This part joins the two legs of a 0.7 m walking robot and carries its torso. Measure from the point midway between the hip centres: x sideways, y back, z up.

- Yaw bearings, 30 × 41 × 5 mm, stand at x = ±77, y = 0, from z = 47 to 52. Each yaw drive above is held by four M3 screws from below, on a 46 mm circle. A ring under the drive enters the bearing's 41 mm seat down to z = 52; it centres the drive and clamps the bearing's outer ring.
- The yokes turn below z = 43. Their 33 mm necks pass up into the bearings.
- Two 12 mm torso posts stand at x = ±29, y = -21.5.
- Torso side plates lie against x = ±30, with M3 screws at y = 35.5 and 46, z = 50. The battery tray uses the same faces, at y = 57 and 67, z = 49.
- A sensor board sits on M2.5 screws, 39 × 25 mm apart, centred at y = 6.
- The battery rests at z = 55, from y = 41 to 75, under a 22 mm strap.

Either hip can put in 21 N m, in pitch or roll. We need 40 a year, for indoor use.

The hips' torque has to cross the middle, so the part is one 10 mm plate of 7075, milled from above and then from below. The eight M3 threads for side plates and tray are drilled and tapped from the two sides afterwards. Both bearing seats are bored in the first clamping, which keeps the yaw axes parallel.

Between the hips I leave two bars, 10 and 9 mm wide, with their centres 31 mm apart. In pitch they are twisted as a pair, and their spacing resists that. Farther out, windows leave a strip of about 8.5 mm at front and rear, and roll bends the plate hardest there: 21,000 / (17 × 10²/6) = 74 MPa.

A 2 mm lip under each seat supports the bearing's outer ring. The yaw screws are countersunk from below, so nothing stands in the yoke's way. They leave only 0.8 mm of wall beside the seat, but the bearing ring backs it.

Two 5 mm rails run back to carry side plates and tray. The cross bar between them is thinned to 4 mm from below, so the strap can pass round it.

The part in build123d (millimetres):

```python
"""Pelvis."""

import math
from build123d import *

HIP_X = 77  # hip centre from the middle; the three hip axes meet there
RIGHT, LEFT = -1, 1
LEAD_IN = 0.3  # chamfer on seats, spigots and shaft ends
PRESS = 0.02
BOND = 0.1
PITCH = {2: 0.4, 2.5: 0.45, 3: 0.5, 4: 0.7}
CLEAR = {2: 2.4, 2.5: 2.7, 3: 3.4, 4: 4.5}
FLAT_HEAD = {2: 4.5, 3: 6.7, 4: 8.96}
BEARINGS = {"684": (4, 9, 4), "694": (4, 11, 4), "MR128": (8, 12, 3.5), "6800": (10, 19, 5), "6702": (15, 21, 4), "6802": (15, 24, 5), "6705": (25, 32, 4), "RAU3005": (30, 41, 5)}  # bore, outside, width
SEAT = {size: d - PRESS / 2 for size, (_, d, _) in BEARINGS.items()}  # housing bores, N7
YAW_MOUNT_CIRCLE = 46
YAW_BEARING_Z = 47
YAW_LIP = 37.6
PELVIS_Z, PELVIS_PAD_R, PELVIS_Y = (45, 55), 27.5, (-30, 24)
PELVIS_HALF_BAY, PELVIS_BARS = 17, (-13, -3, 18.5)  # a front and a rear bar join the hips: 120 MPa and 1.5 degrees at 21 N m from hip to hip
PELVIS_WINDOW = [(23, -9, 4.5), (39, -12, 4.5), (42, -21, 3.5), (56, -20, 3.5), (51, 0, 25), (55, 19, 3.5), (23, 19, 4.5)]
FRAME_X, RAIL, RAIL_END, STRAP_BAR_Y, STRAP_BAR_Z = 30, 5, 72, (54, 62), 51
FOOT_SCREWS = [(35.5, 50), (46, 50)]
POST_D = 12
POST_AT = (29, -21.5)
POST_SUNK = 8
SENSOR_BOARD_AT = (0, 6)
SENSOR_BOARD_HOLES = (39, 25)
TRAY_SCREWS = [(57, 49), (67, 49)]
CENTRE = [(0, 0)]


def polar(r, angle):
    return r * math.cos(math.radians(angle)), r * math.sin(math.radians(angle))


def on_circle(d, angles):
    return [polar(d / 2, a) for a in angles]


def spaced(count, first=0):
    return [first + 360 * k / count for k in range(count)]


def corners(size, centre=(0, 0)):
    return [(centre[0] + a * size[0] / 2, centre[1] + b * size[1] / 2) for a, b in ((-1, -1), (1, -1), (1, 1), (-1, 1))]


def moved(points, u, v):
    return [(a + u, b + v) for a, b in points]


def face_of(runs):
    """A face bounded by lines (two points) and arcs (three points)."""
    runs = [[Vector(p) for p in run] for run in runs]
    return Face(Wire([Edge.make_three_point_arc(*run) if len(run) == 3 else Edge.make_line(*run) for run in runs if (run[0] - run[-1]).length > 1e-6]))


def wrap(circles):
    """The outline that runs anticlockwise round circles (x, y, r); a negative r is a hollow bend."""
    normals = [math.degrees(math.atan2(b[1] - a[1], b[0] - a[0]) - math.acos((a[2] - b[2]) / math.dist(a[:2], b[:2]))) for a, b in zip(circles, circles[1:] + circles[:1])]
    touch = lambda c, angle: Vector(c[:2]) + Vector(polar(c[2], angle))
    runs = []
    for k, c in enumerate(circles):
        come, go = normals[k - 1], normals[k]
        sweep = (go - come) % 360 if c[2] > 0 else -((come - go) % 360)
        runs += [[touch(c, come), touch(c, come + sweep / 2), touch(c, go)], [touch(c, go), touch(circles[(k + 1) % len(circles)], go)]]
    return face_of(runs)


def outline(points):
    """A polygon (x, y, r) whose corners are rounded by r."""
    arcs = []
    for k, (x, y, r) in enumerate(points):
        here = Vector(x, y)
        a, b = ((Vector(p[:2]) - here).normalized() for p in (points[k - 1], points[(k + 1) % len(points)]))
        half = math.acos(a.dot(b)) / 2
        arcs.append([here + a * (r / math.tan(half)), here + (a + b).normalized() * (r / math.sin(half) - r), here + b * (r / math.tan(half))])
    return face_of([run for k, arc in enumerate(arcs) for run in (arc, [arc[2], arcs[(k + 1) % len(arcs)][0]])])


def panel(u0, u1, v0, v1, r=0):
    return outline([(u0, v0, r), (u1, v0, r), (u1, v1, r), (u0, v1, r)])


def slab(face, z0, z1, plane=Plane.XY, mode=Mode.ADD):
    extrude(plane.offset(min(z0, z1)) * face, amount=abs(z1 - z0), dir=plane.z_dir, mode=mode)


def pocket(face, z0, z1, plane=Plane.XY):
    slab(face, z0, z1, plane, Mode.SUBTRACT)


def turned(profile, at=CENTRE, plane=Plane.XY, mode=Mode.ADD):
    """Revolves a half section (r, z) about the plane's normal at each place."""
    round_body = Solid.revolve(face_of([[(a[0], 0, a[1]), (b[0], 0, b[1])] for a, b in zip(profile, profile[1:] + profile[:1])]), 360, Axis.Z)
    add([plane * Pos(u, v) * round_body for u, v in at], mode=mode)


def hole(d, z0, z1, at=CENTRE, plane=Plane.XY):
    turned([(0, z0), (d / 2, z0), (d / 2, z1), (0, z1)], at, plane, Mode.SUBTRACT)


def seat(d, mouth, floor, at=CENTRE, plane=Plane.XY):
    """A bore with a lead-in at its mouth."""
    lead = math.copysign(LEAD_IN, floor - mouth)
    turned([(0, mouth), (d / 2 + LEAD_IN, mouth), (d / 2, mouth + lead), (d / 2, floor), (0, floor)], at, plane, Mode.SUBTRACT)


def blind(d, drill, mouth, end, beyond, at, plane):
    way = math.copysign(1, end - mouth)
    floor = end + way * beyond
    turned([(0, mouth), (d / 2, mouth), (d / 2, end), (drill / 2, end), (drill / 2, floor), (0, floor + way * drill / 2 * math.tan(math.radians(20)))], at, plane, Mode.SUBTRACT)


def tapped(d, mouth, end, at=CENTRE, plane=Plane.XY):
    """A blind thread, drilled three pitches deeper."""
    blind(d, d - PITCH[d], mouth, end, 3 * PITCH[d], at, plane)


def countersunk(d, top, bottom, at=CENTRE, plane=Plane.XY):
    sunk = math.copysign((FLAT_HEAD[d] - CLEAR[d]) / 2, bottom - top)
    turned([(0, top), (FLAT_HEAD[d] / 2, top), (CLEAR[d] / 2, top + sunk), (CLEAR[d] / 2, bottom), (0, bottom)], at, plane, Mode.SUBTRACT)


YAW_MOUNT_HOLES = on_circle(YAW_MOUNT_CIRCLE, spaced(4, 45))
POSTS = [(side * POST_AT[0], POST_AT[1]) for side in (RIGHT, LEFT)]
HIPS = [(side * HIP_X, 0) for side in (RIGHT, LEFT)]
SENSOR_SCREWS = corners(SENSOR_BOARD_HOLES, SENSOR_BOARD_AT)


def symmetric(points):
    """A whole outline from its half at +x."""
    return points + [(-x, y, r) for x, y, r in points[::-1]]


(low, high), (front, back), inner = PELVIS_Z, PELVIS_Y, FRAME_X - RAIL
with BuildPart() as pelvis:
    slab(wrap([(HIP_X, 0, PELVIS_PAD_R), (-HIP_X, 0, PELVIS_PAD_R), (-POST_AT[0], front + 8.5, 8.5), (POST_AT[0], front + 8.5, 8.5)]), low, high)
    slab(outline(symmetric([(FRAME_X, back, 0), (FRAME_X, RAIL_END, 2), (inner, RAIL_END, 2), (inner, STRAP_BAR_Y[1], 4.5)])), low, high)
    fillet([e for e in pelvis.edges().filter_by(Axis.Z) if abs(abs(e.center().X) - FRAME_X) < 0.1 and abs(e.center().Y - PELVIS_PAD_R) < 0.1], 2.8)
    pocket(panel(-inner, inner, PELVIS_PAD_R, STRAP_BAR_Y[0], 4.5), low, high)
    pocket(panel(-PELVIS_HALF_BAY - 3, PELVIS_HALF_BAY + 3, front - 5, PELVIS_BARS[0], 4.5), low, high)
    pocket(panel(-PELVIS_HALF_BAY, PELVIS_HALF_BAY, *PELVIS_BARS[1:], 4.5), low, high)
    pocket(panel(-inner, inner, PELVIS_PAD_R + 4, RAIL_END + 6, 4.5), low, STRAP_BAR_Z)
    for side in (RIGHT, LEFT):
        pocket(outline([(side * x, y, r) for x, y, r in PELVIS_WINDOW]), low, high)
        hole(3, side * inner, side * FRAME_X, FOOT_SCREWS + TRAY_SCREWS, Plane.YZ)
    seat(SEAT["RAU3005"], high, YAW_BEARING_Z, HIPS)
    hole(YAW_LIP, low, high, HIPS)
    countersunk(3, low, high, [p for hip in HIPS for p in moved(YAW_MOUNT_HOLES, *hip)])
    seat(POST_D + BOND, high, high - POST_SUNK, POSTS)
    tapped(2.5, high, high - 6.5, SENSOR_SCREWS)

result = pelvis.part
```
